Chassis pan for the racking truck under a 125 kg circuit breaker. Datum: mid-plane (x, positive to the operator's left), pole axis (y, positive toward him), bottom of the wheel flanges (z). All in mm.

- Axles M8: y −59 and 262, z 21, seats 596 apart.
- Housing: four M10 screws from below, x ±268, y 0 and 215, seat z 44.5.
- Racking nut: behind the front wall (face y 285), two M6, x ±22, z 26. Its 20 mm screw leaves the rear wall (y −86) at 16 mm.
- Guide bars: 5 thick, x ±100, z 9.2 to 26, sliding through the front.
- Interlock shaft: 12 mm, x 66, z 29, wall to wall.
- Earthing slide: 10 x 5, right side, y −28, z 26.
- Earthing bar: under the floor, z 6, six M6, x ±15, y −44, 70 and 184.
- Position switches, worked by a ramp on the right guide bar: four standoffs 4.2 mm, pressed into the floor, x −134.45 at y 17.9 and 222.1, x −124.15 at y 40.1 and 199.9.
- Tie mounts: on the floor, two M4, x −175, y 75 and 180.
- Bonding screw: M4, rear wall, x −33, z 28.

Ribs get welded in. Crank abuse puts 9 kN on the nut. Dusty rooms; 1,500 yearly.

Everything on the truck hangs on this pan, from the wheels at 125 × 9.81 / 4 = 307 N each to a racking nut that may see 9 kN. One tray folded from 3 mm S355 holds all these seats in a single piece, without a large tool. It is zinc plated once the ribs are in.

The sides end in flanges turned 46 mm inward at 44.5 mm height, which carry the housing. Under each M10 hole the floor has a 24 mm hole for screw and key.

The front wall has a 22 mm hole round the racking screw. The nut's pull spreads from there into the welded ribs, since 3 mm of flat wall alone would flex.

The slots for the guide bars are 5.8 mm wide and run on through the bend, so the bars slide on the flat floor and never meet the bend's inside radius. Folded corners keep gaps of 0.5 mm.

The model, in build123d:

```python
"""Truck pan."""

from math import atan2, cos, degrees, radians, sin
from build123d import *

def polar(centre, radius, angle):
    return centre[0] + radius * cos(radians(angle)), centre[1] + radius * sin(radians(angle))


def heading(start, end):
    return degrees(atan2(end[1] - start[1], end[0] - start[0]))


SIDES = (1, -1)
CLEAR = {3: 3.4, 4: 4.5, 5: 5.5, 6: 6.6, 8: 9, 10: 11, 12: 13, 16: 17}
THROUGH = 800
REAR_Y = -86
KEY_HOLE_D = 24
PAN_T, PAN_X, PAN_FRONT_Y, PAN_Z, PAN_RIM_Z, PAN_TOP_Z, PAN_FLANGE_X = 3, 298, 285, 6, 44, 44.5, 252
CORNER_GAP = 0.5
PAN_REAR_HOLES = {7: [(s * x, 23.5) for s in SIDES for x in (176, 196)], 12: [(s * 150, 26) for s in SIDES], 4: [(-247, 37)]}
PAN_NOTCHES = [(-18, 18, PAN_Z, 12), (40, 66, PAN_Z, 14), (241, 245, 41, PAN_RIM_Z)]  # x from, to; z from, to; through the whole bend
PAN_NOTCH_DEPTH = 14
PAN_SIDE_HOLES, PAN_SIDE_HOLE_D = [(y, 21.5) for y in (164, 196, 228)], 5
PAN_SCREW = (-33, 28)
TRUCK_BOLTS = [(s * 268, y) for s in SIDES for y in (0, 215)]
WHEEL_Y = (-59, 262)
FLANGE_D = 42
WHEEL_Z = FLANGE_D / 2
AXLE_HOLE = 8.2
RACK_Z = 26
TRAVEL = 200
SCREW_D = 20
SCREW_CORE_D = 16
RACK_NUT_BOLTS = [(s * 22, RACK_Z) for s in SIDES]
GUIDE_X = 100
GUIDE_T = 5
GUIDE_Z = (9.2, 26)
SLIDE_PLAY = 0.4
TWIN_PLAY = 0.8  # in each of two slots that guide one welded or folded piece
RAMP_Y = 20
POSITION_X, POSITION_BACK, POSITION_STANDOFF = -129.3, 9, (4.2, 6)  # the switches' x, how far they stand in from the ends of the ramp's travel, their standoffs' diameter and height
LOCK_SHAFT = (66, 29)
LOCK_SHAFT_D = 12
EARTH_BAR_Y = 70
EARTH_BAR_PITCH = (30, 114)
EARTH_BAR_BOLTS = [(s * EARTH_BAR_PITCH[0] / 2, EARTH_BAR_Y + k * EARTH_BAR_PITCH[1]) for k in (-1, 0, 1) for s in SIDES]
SLIDE_Y = -28
SLIDE_T = 5
SLIDE_STEM_H = 10
MICRO_HX = 22.2
MICRO_HY = 10.3
MICRO_SPOTS = [(s * MICRO_HX / 2, -s * MICRO_HY / 2) for s in SIDES]
POSITION_SWITCHES = [(RAMP_Y + POSITION_BACK, 1), (RAMP_Y + TRAVEL - POSITION_BACK, -1)]  # test, service: y, and which side is up
POSITION_SCREWS = [(POSITION_X + v, y - way * u) for y, way in POSITION_SWITCHES for u, v in MICRO_SPOTS]
PAN_SADDLES = [(-175, y) for y in (75, 180)]


def side(x):
    """The plane across x; it is drawn on in (y, z) and faces +x."""
    return Plane.YZ.offset(x)


def front(y):
    """The plane across y; it is drawn on in (x, z) and faces -y."""
    return Plane.XZ.offset(-y)


def level(z):
    return Plane.XY.offset(z)


def outline(corners):
    """A face through corners (u, v) or (u, v, radius)."""
    with BuildSketch() as sketch:
        with BuildLine():
            Polyline(*[c[:2] for c in corners], close=True)
        make_face()
        for u, v, radius in (c for c in corners if len(c) == 3):
            fillet(sketch.vertices().sort_by_distance((u, v, 0))[0], radius)
    return sketch.face()


def sheet_faces(line, thickness, radius):
    """Corners of both faces of a bent sheet whose metal lies to the left of the line."""
    ways = [heading(a, b) for a, b in zip(line, line[1:])]
    near, far = [line[0]], [polar(line[0], thickness, ways[0] + 90)]
    for corner, before, after in zip(line[1:], ways, ways[1:]):
        turn = (after - before + 180) % 360 - 180
        near.append((*corner, radius + thickness * (turn > 0)))
        far.append((*polar(corner, thickness / cos(radians(turn / 2)), before + turn / 2 + 90), radius + thickness * (turn < 0)))
    return near + [line[-1]], far + [polar(line[-1], thickness, ways[-1] + 90)]


def folded(line, thickness, radius=None):
    """The section of a bent sheet; the inside radius is one thickness unless given."""
    near, far = sheet_faces(line, thickness, radius or thickness)
    return outline(near + far[::-1])


def prism(face, plane, length, mode=Mode.ADD):
    extrude(plane * face, amount=length, dir=plane.z_dir, mode=mode)


def rounds(plane, spots, diameter, length, mode=Mode.ADD):
    """Cylinders that stand on a plane; a negative length goes behind it."""
    with BuildSketch(plane) as sketch:
        with Locations(*spots):
            Circle(diameter / 2)
    extrude(sketch.sketch, amount=length, dir=plane.z_dir, mode=mode)


def holes(plane, spots, diameter, depth=None):
    """Holes from a plane along its normal, or right through."""
    rounds(plane if depth else plane.offset(-THROUGH), spots, diameter, depth or 2 * THROUGH, Mode.SUBTRACT)


def block(xs, ys, zs, mode=Mode.ADD):
    with Locations((sum(xs) / 2, sum(ys) / 2, sum(zs) / 2)):
        Box(*(abs(b - a) for a, b in (xs, ys, zs)), mode=mode)


def about(middle, width):
    return middle - width / 2, middle + width / 2


def slide_window(xs):
    block(xs, about(SLIDE_Y, SLIDE_T + SLIDE_PLAY), about(RACK_Z, SLIDE_STEM_H + SLIDE_PLAY), Mode.SUBTRACT)


bend = 2 * PAN_T
across = [(-PAN_FLANGE_X, PAN_TOP_Z), (-PAN_X, PAN_TOP_Z), (-PAN_X, PAN_Z), (PAN_X, PAN_Z), (PAN_X, PAN_TOP_Z), (PAN_FLANGE_X, PAN_TOP_Z)]
along = [(REAR_Y, PAN_RIM_Z), (REAR_Y, PAN_Z), (PAN_FRONT_Y, PAN_Z), (PAN_FRONT_Y, PAN_RIM_Z)]
with BuildPart() as part:
    prism(folded(across, PAN_T), front(PAN_FRONT_Y - bend), PAN_FRONT_Y - REAR_Y - 2 * bend)
    prism(folded(along, PAN_T), side(bend - PAN_X), 2 * (PAN_X - bend))
    for ys in ((REAR_Y, REAR_Y + PAN_T), (PAN_FRONT_Y - PAN_T, PAN_FRONT_Y)):
        block((-PAN_X, PAN_X), ys, (PAN_Z + bend, PAN_RIM_Z))
    for s in SIDES:
        block((s * PAN_X, s * (PAN_X - PAN_T)), (REAR_Y + PAN_T + CORNER_GAP, PAN_FRONT_Y - PAN_T - CORNER_GAP), (PAN_Z + bend, PAN_TOP_Z - bend))
    for x0, x1, z0, z1 in PAN_NOTCHES:
        block((x0, x1), (REAR_Y, REAR_Y + PAN_NOTCH_DEPTH), (z0, z1), Mode.SUBTRACT)
    for diameter, spots in (*PAN_REAR_HOLES.items(), (SCREW_CORE_D + 2, [(0, RACK_Z)]), (CLEAR[4], [PAN_SCREW])):
        holes(front(REAR_Y), spots, diameter, -PAN_T)
    holes(front(0), [LOCK_SHAFT], LOCK_SHAFT_D + SLIDE_PLAY)
    with BuildSketch(front(PAN_FRONT_Y)):
        with Locations((0, RACK_Z)):
            Circle(SCREW_D / 2 + 1)
        with Locations(*RACK_NUT_BOLTS):
            Circle(CLEAR[6] / 2)
    extrude(amount=PAN_T, mode=Mode.SUBTRACT)
    for s in SIDES:  # the guide bars slide on the floor
        block(about(s * GUIDE_X, GUIDE_T + TWIN_PLAY), (PAN_FRONT_Y - bend - PAN_T, PAN_FRONT_Y), (PAN_Z, GUIDE_Z[1] + SLIDE_PLAY / 2), Mode.SUBTRACT)
    holes(side(0), PAN_SIDE_HOLES, PAN_SIDE_HOLE_D)
    holes(side(0), [(y, WHEEL_Z) for y in WHEEL_Y], AXLE_HOLE)
    holes(level(PAN_Z), POSITION_SCREWS, POSITION_STANDOFF[0], PAN_T)
    holes(level(PAN_Z), PAN_SADDLES, 4, PAN_T)
    holes(level(PAN_TOP_Z), TRUCK_BOLTS, CLEAR[10], -PAN_T)
    holes(level(PAN_Z), TRUCK_BOLTS, KEY_HOLE_D, PAN_T)
    holes(level(PAN_Z), EARTH_BAR_BOLTS, CLEAR[6], PAN_T)
    slide_window((-PAN_X, PAN_T - PAN_X))

result = part.part
```
